Tray under a floating robot's solar panel, held near its front and overhanging aft. Origin: middle of the panel's upper front edge; x aft, z square to the panel, mm.

- Cover frame: 306 x 108, corners 7, z 0 to −1.5; four 2.2 tapping screws, 6.5 from the edges.
- Solar laminate: 240 x 92 x 2.5, centred at x 154, top at z −1.5; it expands about 0.7 less at each end than a plastic tray at 70 °C.
- Under it: a junction box 14 x 10 x 5 at x 95, and a 3.4 lead that loops at radius 11.2 and leaves downward near x 63, with a 12.5 plug on its end.
- Pedestal: top at z −14, opening 50.6 x 18.6 centred at x 42; four M3 screws from below on 24 x 27.
- People lift the robot here: 35 N upward at x 299.
- The front is the low end; rain gets in.
- 20 a year.

Lifting by the far edge bends the tray most, so its shape follows that load: 12.5 mm deep as far as x 80, then tapering to 7.5. I print it in PA12, because ribs, bosses and lead channels all come in one piece.

The walls are 1.6 mm and the floor 1.2. Four ribs run lengthwise. The inner two are 3.5 mm spars as far as x 133, and the lead's loop lies between them. Where the spars end, 35 N x 166 mm over about 190 mm³ gives 31 MPa, which PA12 bears when cool; a hot tray has to be tested.

The laminate has 1 mm of play at each end and rests dry on the ribs. Only two lands of 120 x 5 mm under its middle take silicone, 1.5 mm thick, so the ends can slide.

Two rails locate the tray in the pedestal's opening, and the plug passes between them. Notches under the cross ribs lead rain to two 3 mm drains at the front.

CAD program (CadQuery, mm):

```python
"""Panel tray."""

import cadquery as cq

SIDES = (-1, 1)  # port, starboard
BOSS_D = 8
INSERT_HOLES = {3: 4, 4: 5.6}  # for heat-set inserts, by thread; their knurls are 4.6 and 6.3
TAP_PILOT = 1.8
PANEL_L, PANEL_W, PANEL_R = 306, 108, 7
TRAY_BLEND = 2
PANEL_T, PANEL_TIP_T, PANEL_ROOT = 14, 9, 80  # full thickness as far as the root, then tapering
BEZEL_T = 1.5
WINDOW_X = 154
BEZEL_EDGE = 6.5
LAMINATE = (240, 92, 2.5)
LAMINATE_PLAY, BOND_LAND, BOND_T = (1, 0.5), (120, 5), 1.5  # room at its ends and sides; two lands under its middle, and the silicone on them
TRAY_WALL, TRAY_FLOOR, TRAY_RIBS, TRAY_STOPS, DRAIN_D = 1.6, 1.2, (-40, -15, 15, 40), (70, 154, 238), 3
SPAR_T, SPAR_L, CROSS_RIB, LIMBER, LIMBER_Y = 3.5, 120, 3, 2.4, (-42, -28, 0, 28, 42)  # the root bears the robot lifted by the panel's tip
SPIGOT_X, SPIGOT, SPIGOT_WELL = 42, (50, 18, 2), (52, 15)  # two rails locate the tray in the pedestal; the lead's plug passes between them
TRAY_SCREWS = (24, 27)  # from inside the pedestal
BEZEL_PLACES = [(x, s * (PANEL_W / 2 - BEZEL_EDGE)) for x in (BEZEL_EDGE, PANEL_L - BEZEL_EDGE) for s in SIDES]
BOND_PLACES = [(WINDOW_X, y, -BEZEL_T - LAMINATE[2] - BOND_T) for y in (TRAY_RIBS[0], TRAY_RIBS[-1])]
TRAY_PLACES = [(SPIGOT_X + a * TRAY_SCREWS[0] / 2, b * TRAY_SCREWS[1] / 2) for a in SIDES for b in SIDES]
CROSS_RIB_X = [SPIGOT_X + s * (SPIGOT_WELL[0] + CROSS_RIB) / 2 for s in SIDES]


def level(z):
    return cq.Workplane("XY", origin=(0, 0, z))


def panel_wedge(inset, floor):
    """The tray's outside, or the room within it."""
    taper = (
        cq.Workplane("XZ")
        .polyline([(PANEL_ROOT, floor - PANEL_T), (PANEL_L, floor - PANEL_TIP_T), (PANEL_L, floor - PANEL_T)])
        .close()
        .extrude(PANEL_W, both=True)
    )
    return (
        level(-BEZEL_T)
        .center(PANEL_L / 2, 0)
        .rect(PANEL_L - 2 * inset, PANEL_W - 2 * inset)
        .extrude(BEZEL_T + floor - PANEL_T)
        .edges("|Z")
        .fillet(PANEL_R - inset)
        .cut(taper)
    )


# ribs, screw bosses and stops for the laminate stand in it
room = (
    panel_wedge(TRAY_WALL, TRAY_FLOOR)
    .cut(level(0).pushPoints([(PANEL_L / 2, y) for y in TRAY_RIBS]).rect(PANEL_L - 4 * BEZEL_EDGE, TRAY_FLOOR).extrude(-PANEL_T))
    .cut(level(0).pushPoints([(2 * BEZEL_EDGE + SPAR_L / 2, y) for y in TRAY_RIBS[1:3]]).rect(SPAR_L, SPAR_T).extrude(-PANEL_T))
    .cut(level(0).pushPoints(BOND_PLACES).rect(*BOND_LAND).extrude(-TRAY_FLOOR))
    .cut(level(0).pushPoints([(x, 0) for x in CROSS_RIB_X]).rect(CROSS_RIB, PANEL_W).extrude(-PANEL_T))
    .union(
        level(TRAY_FLOOR - PANEL_T)
        .pushPoints([(x, y) for x in CROSS_RIB_X for y in LIMBER_Y])
        .rect(CROSS_RIB, LIMBER)
        .extrude(LIMBER)  # rain runs on to the drains
    )
    .union(
        level(-BEZEL_T)
        .center(CROSS_RIB_X[1], 0)
        .rect(CROSS_RIB, SPIGOT_WELL[1])
        .extrude(-(PANEL_T - BEZEL_T - TRAY_FLOOR))  # the lead drops into this notch
    )
    .cut(level(0).pushPoints(TRAY_PLACES).circle(BOSS_D / 2).extrude(-PANEL_T))
    .cut(
        level(0)
        .pushPoints(BEZEL_PLACES + [(x, s * (LAMINATE[1] / 2 + 2.5)) for x in TRAY_STOPS for s in SIDES])
        .circle(BEZEL_EDGE - 1.5)
        .extrude(-PANEL_T)
    )
)

spigot = (
    level(-PANEL_T)
    .center(SPIGOT_X, 0)
    .rect(*SPIGOT[:2])
    .extrude(-SPIGOT[2])
    .faces("<Z")
    .edges()
    .chamfer(0.5)
)

tray = (
    panel_wedge(0, 0)
    .edges()
    .filter(lambda e: e.BoundingBox().zmax < -BEZEL_T - 1 and abs(e.Center().x - PANEL_ROOT) > 1)
    .fillet(TRAY_BLEND)
    .cut(room)
    .cut(
        level(-BEZEL_T)
        .center(WINDOW_X, 0)
        .rect(LAMINATE[0] + 2 * LAMINATE_PLAY[0], LAMINATE[1] + 2 * LAMINATE_PLAY[1])
        .extrude(-LAMINATE[2])
    )
    .cut(level(0).pushPoints(BOND_PLACES).rect(*BOND_LAND).extrude(BOND_T))  # room for the silicone; the ribs round it set its thickness
    .union(spigot)
    .cut(level(TRAY_FLOOR - PANEL_T).center(SPIGOT_X, 0).rect(*SPIGOT_WELL).extrude(-SPIGOT[2] - TRAY_FLOOR))
    .cut(
        level(TRAY_FLOOR - PANEL_T)
        .pushPoints([(BEZEL_EDGE, s * PANEL_W / 4) for s in SIDES])
        .circle(DRAIN_D / 2)
        .extrude(-SPIGOT[2] - TRAY_FLOOR)
    )
    .cut(level(-PANEL_T).pushPoints(TRAY_PLACES).circle(INSERT_HOLES[3] / 2).extrude(6 + 1))  # 1 deeper than the insert
    .cut(level(-BEZEL_T).pushPoints(BEZEL_PLACES).circle(TAP_PILOT / 2).extrude(-6))
)

result = tray
```
